A guide roller for the lifting column needs a fixed axle. There are eight per machine, 96 a year.

Datum is the inner face of one housing wall; the other is 350 mm away. Both walls are 12 thick and have slots for M12 x 30 bolts on the axle's line. The axle drops in between them after welding, and a 1 mm shim then fills the play. The roller is 120 wide and sits midway. It runs on two bearings of 25 bore and 12 width, one flush with each of its ends; they are pressed on from one side. A spacer tube of 25 bore and 30 outside follows them to the far wall. On half of the axles, jack screws press 95 mm either side of the middle.

If one lifting belt goes slack, the roller takes 4.2 kN. Dusty hall.

The axle is 349 mm long, so that it and the 1 mm shim fill the 350 mm housing. It is turned from C45 bar.

From the datum it is 32 mm thick for 115 mm, which makes a shoulder for the first bearing. A seat of 25.012 mm follows for 120 mm, the roller's width, and gives both bearings a press fit. Beyond it the axle drops to 24.6 mm, so the bearings slide freely over that end and the spacer slips on. Where jack screws press, one meets the 32 mm part, the other the spacer.

Each bearing passes on 2.1 kN, 121 mm from the wall. That is 254 N m, or 166 MPa in the 25 mm section, which C45 carries.

Both ends are tapped M12, 24 mm deep; the bolts reach at most 18 mm in. With the ends faced and tapped first, the seat is turned against the tailstock.

CAD program (build123d, mm):

```python
"""Face axle."""

from build123d import *

X = Vector(1, 0, 0)
Z = Vector(0, 0, 1)
ON_FLOOR = (Align.CENTER, Align.CENTER, Align.MIN)
PITCH = {3: 0.5, 4: 0.7, 5: 0.8, 6: 1, 8: 1.25, 10: 1.5, 12: 1.75, 14: 2, 16: 2, 18: 1, 20: 2.5, 9.73: 0.907, 13.16: 1.337, 20.96: 1.814}
G18, G14, G12 = 9.73, 13.16, 20.96  # ISO 228 pipe threads G1/8, G1/4, G1/2
CORE = {3: 2.5, 4: 3.3, 5: 4.2, 6: 5, 8: 6.8, 10: 8.5, 12: 10.2, 14: 12, 16: 14, 18: 17, 20: 17.5, G18: 8.8, G14: 11.8, G12: 19}
SMALL_BEARING = (25, 47, 12)
SEAT_FIT = 0.012
LEAD_IN = 0.5
AXLE_THREAD = 24
HOUSING_IN = (350, 300)
GUIDE_W = 120
AXLE_D = 32
AXLE_SHIM = (13, 30, 1)


def at(x, y, z, up=Z, along=None):
    """A place: the piece's z points along up, its x along along; a piece that lies level keeps its y upward."""
    return Location(Plane((x, y, z), along or (X if abs(up.Z) > 0.9 else Z.cross(up)), up))


def holes(d, points, way, depth):
    with Locations([at(*p, way) for p in points]):
        Cylinder(d / 2, depth, align=ON_FLOOR, mode=Mode.SUBTRACT)


def tapped_holes(d, points, way, depth):
    """Blind threads, drilled three pitches deeper."""
    holes(d, points, way, depth)
    holes(CORE[d], points, way, depth + 3 * PITCH[d])


def turned_section(steps):
    """Half section through (diameter, z) corners, for a revolve about Z."""
    with BuildSketch(Plane.XZ) as section:
        Polygon(*[(d / 2, z) for d, z in steps], align=None)
    return section.sketch


def rims(piece, d, *zs):
    """The circular edges of one diameter at the given heights."""
    return [e for e in piece.edges().filter_by(GeomType.CIRCLE) if abs(2 * e.radius - d) < 0.005 and any(abs(e.arc_center.Z - z) < 0.005 for z in zs)]


length = HOUSING_IN[0] - AXLE_SHIM[2]
start = (HOUSING_IN[0] - GUIDE_W) / 2
width = GUIDE_W

seat, thin = SMALL_BEARING[0] + SEAT_FIT, SMALL_BEARING[0] - 0.4
with BuildPart() as piece:
    revolve(turned_section([(0, 0), (AXLE_D, 0), (AXLE_D, start), (seat, start), (seat, start + width), (thin, start + width + 2), (thin, length), (0, length)]))
    chamfer(rims(piece, AXLE_D, 0, start) + rims(piece, thin, length), LEAD_IN)
    tapped_holes(12, [(0, 0, 0)], Z, AXLE_THREAD)
    tapped_holes(12, [(0, 0, length)], -Z, AXLE_THREAD)

result = piece.part
```
